Each key pinion in a lathe chuck needs something to keep it from moving out through the rim, while leaving it free to turn. Three per chuck, 4,500 a year.

Work from the iron body's back face. The pinion's axis runs parallel to that face, 26 mm in front of it, in a 36 mm bore. Its journal is 35.95 mm across, with a groove 6.7 mm wide and 26.5 mm across at the floor. Your piece goes in square to the back face, centred on the groove's width, with its own axis 17 mm to the side of the pinion's. The iron around the bore is solid to 45 mm deep. Behind, a cover leaves a pocket 15 mm across and 5.5 mm deep over each piece.

The pinion pushes outward with up to 1.2 kN. The piece must come out with hand tools when the chuck is stripped.

A screw with a long plain tip does this from behind. The tip is 6.5 mm thick, which leaves 0.2 mm of play in the groove's width. It overlaps the journal by 4.2 mm and clears the groove's floor by 0.5 mm.

At 34 mm long its axis runs right across the pinion's bore and about 2 mm into the iron beyond, so it is held on both sides. Even if one section took everything, the shear would be 1,200/33 = 36 MPa. Hardened 42CrMo4 is chosen for wear against the turning groove.

The M8 thread sits near the head, and the tip passes through its 6.8 mm tapping hole. A 2 mm relief under the head lets it seat flat. The head is 13 across and 5 high, so the cover leaves it only 0.5 mm to back out. A plain slot takes a screwdriver. It is turned from bar and blackened.

The part in FreeCAD (millimetres):

```python
"""Retaining screw."""

import FreeCAD as App
import Part
from FreeCAD import Vector

EDGE = 1
STUD_D, STUD_THREAD, STUD_TIP_D, STUD_L, STUD_RELIEF = 8, 11.5, 6.5, 34, 2
STUD_HEAD_D, STUD_HEAD_H, STUD_SLOT_W, STUD_SLOT_DEPTH = 13, 5, 2, 2.2


def turned(profile):
    """A solid of revolution about Z from (radius, z) corners."""
    points = [Vector(r, 0, z) for r, z in profile]
    face = Part.Face(Part.makePolygon(points + points[:1]))
    return face.revolve(Vector(0, 0, 0), Vector(0, 0, 1), 360)


head, thread, tip, c = STUD_HEAD_D / 2, STUD_D / 2, STUD_TIP_D / 2, EDGE / 2
blank = turned([(0, -STUD_L), (tip - c, -STUD_L), (tip, c - STUD_L), (tip, -STUD_THREAD), (thread, thread - tip - STUD_THREAD),
                (thread, -STUD_RELIEF), (tip, -STUD_RELIEF), (tip, 0), (head, 0), (head, STUD_HEAD_H), (0, STUD_HEAD_H)])
slot = Part.makeBox(2 * STUD_HEAD_D, STUD_SLOT_W, STUD_SLOT_DEPTH,
                    Vector(-STUD_HEAD_D, -STUD_SLOT_W / 2, STUD_HEAD_H - STUD_SLOT_DEPTH))
screw = blank.cut(slot)

result = screw
Part.show(result)
```
